- Carries a heated vacuum chamber above a pump cabinet and ties the cabinet's sides together.
- Datum: x from the centreline, y back from the cabinet's front, z from the deck's top.
- Side walls: inner faces x ±333.5. Room in depth, between their folded edges: y 61.5 to 666.
- A partition, welded underneath, supports it at x 95 to 117.
- Chamber feet: M8 bolts at x ±225, y 209 and 416; 350 N each. Chamber at 200 °C; it grows up to 0.7 mm a side.
- Pipes down at y 642: 25 mm at x -112, 10 mm at x -22.
- Wire bushes for 20 mm holes: (240, 540), (190, 540), (230, 350), (235, 280).
- Upper shell: 4.2 mm screws from below at x ±320, y 175, 400, 625.
- Front cover: M4 screws down at (±278, 70).
- Side walls: one M4 screw through each at y 82, z -32.5.
- M4 earth studs: (-180, 640), (170, 640).
- 300 yearly.

The feet stand 108 mm in from the side walls, so the plate works in bending. With the partition as a prop, the longer bay spans about 428 mm. A 300 mm strip of 4 mm plate under one foot sees 350 x 108 x 320 / 428 = 28 N m, or about 35 MPa. Mild steel is ample.

Four millimetres also takes M4 threads directly, so the front cover needs no nuts in places that cannot be reached later.

The blank is laser cut, and both sides are folded down 44 mm. These flanges lie against the walls for welding and take the two side screws. The plate is 667 x 603.5 mm.

Foot holes are 10 mm for M8 bolts, which gives the growing chamber 1 mm each way. Pipe holes leave 4 mm all round. The shell's screw holes lie close to the bends, so they are drilled after folding. Powder coat comes after welding.

CAD program (build123d, mm):

```python
"""Deck. Here z is measured from the floor: the deck's top, the brief's z 0, is at 818.5."""

from collections import namedtuple
from build123d import *

HALF = 335
DEPTH = 669
T = 1.5
DECK_T = 4
INSIDE, BACK = HALF - T, DEPTH - T
FLANGE_SCREW = HALF - 15
CLEAR = 4.8
WAIST = 820
DECK_Z = WAIST - T
SIDE_Y = 60
BAY_X = 92
WALL_X = BAY_X + 2 * T  # the partition's left face
WALL = 4
RING_T = 8
RIB_Y = (236, 381)
FOOT_X = 225
FOOT_BOLT = 27
PAD_T = 6
STRIP_Y = 9
COVER_SCREW = 278
PUMP_X = -112
GAUGE_X = -22
PIPE_Y = 642
PUMP_TUBE, SMALL_TUBE = (25, 1.5, 50), (10, 1, 25)  # outside, wall, bend radius
WAY = {sign + name: Vector(*[float(sign + "1") * (name == n) for n in "xyz"]) for sign in "+-" for name in "xyz"}
CUT, BOTH = Mode.SUBTRACT, (-1, 1)
Flange = namedtuple("Flange", "way leg lip span", defaults=(None, 0, None))  # a lip turns inward, or outward if negative


def facing(way, points, frame=Location()):
    """Places whose z axis points that way."""
    return [frame * Location(Plane(p, WAY["+y" if "x" in way else "+x"], WAY[way])) for p in points]


FEET = [Pos(s * FOOT_X, y, DECK_Z + PAD_T) * Rot(0, 0, a) for y, a in ((RIB_Y[0], 180), (RIB_Y[1] + RING_T, 0)) for s in BOTH]
GROMMETS = [Pos(x, y, DECK_Z) for x, y in ((240, 540), (190, 540), (230, 350), (235, 280))]
Stud = namedtuple("Stud", "on way at out")
BONDS = [
    (Stud("Deck-1", "+z", (-180, 640, DECK_Z), "-x"), Stud("Upper side-2", "+z", (-FLANGE_SCREW, 650, WAIST + T), "+x")),
    (Stud("Deck-1", "+z", (170, 640, DECK_Z), "+x"), Stud("Upper cover-1", "-y", (270, BACK, 950), "-z")),
    (Stud("Partition-1", "+x", (WALL_X + T, 600, 480), "-z"), Stud("Lower cover-1", "-y", (200, BACK, 480), "-z")),
    (Stud("Partition-1", "+x", (WALL_X + T, 130, 300), "-z"), Stud("Panel strap-2", "-x", (INSIDE - T, 61, 300), "-z")),
    (Stud("Partition-1", "+x", (WALL_X + T, 115, 645), "-y"), Stud("Bulkhead-1", "+y", (160, SIDE_Y, 648), "-x")),
    (Stud("Partition-1", "+x", (WALL_X + T, 140, 730), "-y"), Stud("Strip panel-1", "+y", (118, STRIP_Y + T, 680), "+z"))]
BOND_STUDS = [stud for pair in BONDS for stud in pair]


def bond_places(piece=""):
    return [facing(stud.way, [stud.at])[0] for stud in BOND_STUDS if stud.on.startswith(piece)]


DECK_SCREWS = [p for way in ("-x", "+x") for p in facing(way, [(WAY[way].X * HALF, 82, 786)])] + facing("+z", [(s * COVER_SCREW, 70, WAIST) for s in BOTH])
SHELL_SCREWS = facing("-z", [(s * FLANGE_SCREW, y, DECK_Z - DECK_T) for s in BOTH for y in (175, 400, 625)])
FOOT_BOLTS = [f * Pos(0, FOOT_BOLT, WALL) for f in FEET]


def block(x, y, z, mode=Mode.ADD):
    with Locations((min(x), min(y), min(z))):
        Box(*[abs(b - a) for a, b in (x, y, z)], align=Align.MIN, mode=mode)


def holes(places, d, frame=Location()):
    """Holes under fasteners, in a piece that stands at `frame`."""
    with Locations([frame.inverse() * p for p in places]):
        Cylinder(d / 2, 30, mode=CUT)


def span(half):
    return -half, half


def folded(web, x, y, z, *flanges, t=T):
    """Sheet on the `web` face of a box, with flanges on its other faces; the inside radius is t."""
    box = dict(x=x, y=y, z=z)
    full = [f.way for f in flanges if not f.span]

    def inset(way, by):
        return box[way[1]][1] - by if way[0] == "+" else box[way[1]][0] + by

    def band(way, a, b):
        return {way[1]: (inset(way, a), inset(way, b))}

    with BuildPart() as sheet:
        block(**box | band(web, 0, t))
        for way, leg, lip, part in flanges:
            along, = set("xyz") - {web[1], way[1]}
            leg = leg or box[web[1]][1] - box[web[1]][0]
            ends = part or [inset(s + along, 2 * t * (s + along in full)) for s in "-+"]
            block(**box | band(web, 0, t) | band(way, 0, 2 * t) | ({along: part} if part else {}), mode=CUT)
            for end, s in zip(part or (), BOTH):  # bend reliefs
                block(**box | band(way, 0, 3 * t) | {along: (end, end + s * t)}, mode=CUT)
            corner = {web[1]: inset(web, 0), way[1]: inset(way, 0), along: ends[0]}
            top = [(0, leg, 0), (-t, leg, 0)]
            if lip > 0:
                top = [(0, leg, 2 * t), (-lip, leg, 0), (-lip, leg - t, 0), (-t, leg - t, t)]
            if lip < 0:
                top = [(0, leg - t, t), (-lip, leg - t, 0), (-lip, leg, 0), (-t, leg, 2 * t)]
            outline = [(-3 * t, 0, 0), (0, 0, 2 * t), *top, (-t, t, t), (-3 * t, t, 0)]
            with BuildSketch(Plane([corner[n] for n in "xyz"], WAY[way], WAY[web].cross(WAY[way]))):
                add(rounded(outline))
            extrude(amount=ends[1] - ends[0], dir=WAY["+" + along])
            if not part:  # closed corners: one flange laps the other's edge
                wide = [inset(s + along, (t + 0.2) * (s + along in full and way[1] > along)) for s in "-+"]
                block(**band(web, 2 * t, leg - 2 * t * bool(lip)) | band(way, 0, t) | {along: wide})
    return sheet.part


def rounded(outline):
    """A polygon of (u, v, corner radius)."""
    with BuildSketch() as sketch:
        Polygon(*[p[:2] for p in outline], align=None)
        for u, v, r in outline:
            if r:
                fillet(sketch.vertices().sort_by_distance((u, v, 0))[0], r)
    return sketch.sketch


PAN = [Flange(w) for w in ("-z", "+z", "-x", "+x")]

with BuildPart() as deck:
    add(folded("+z", span(INSIDE), (SIDE_Y + 2, BACK - 2), (DECK_Z - 44, DECK_Z), *PAN[2:], t=DECK_T))
    for x, tube in ((PUMP_X, PUMP_TUBE), (GAUGE_X, SMALL_TUBE)):
        holes([Pos(x, PIPE_Y, DECK_Z)], tube[0] + 8)
    holes(SHELL_SCREWS, CLEAR)
    holes(DECK_SCREWS + bond_places("Deck"), 4)
    holes(FOOT_BOLTS, 10)
    holes(GROMMETS, 20)

result = deck.part
```
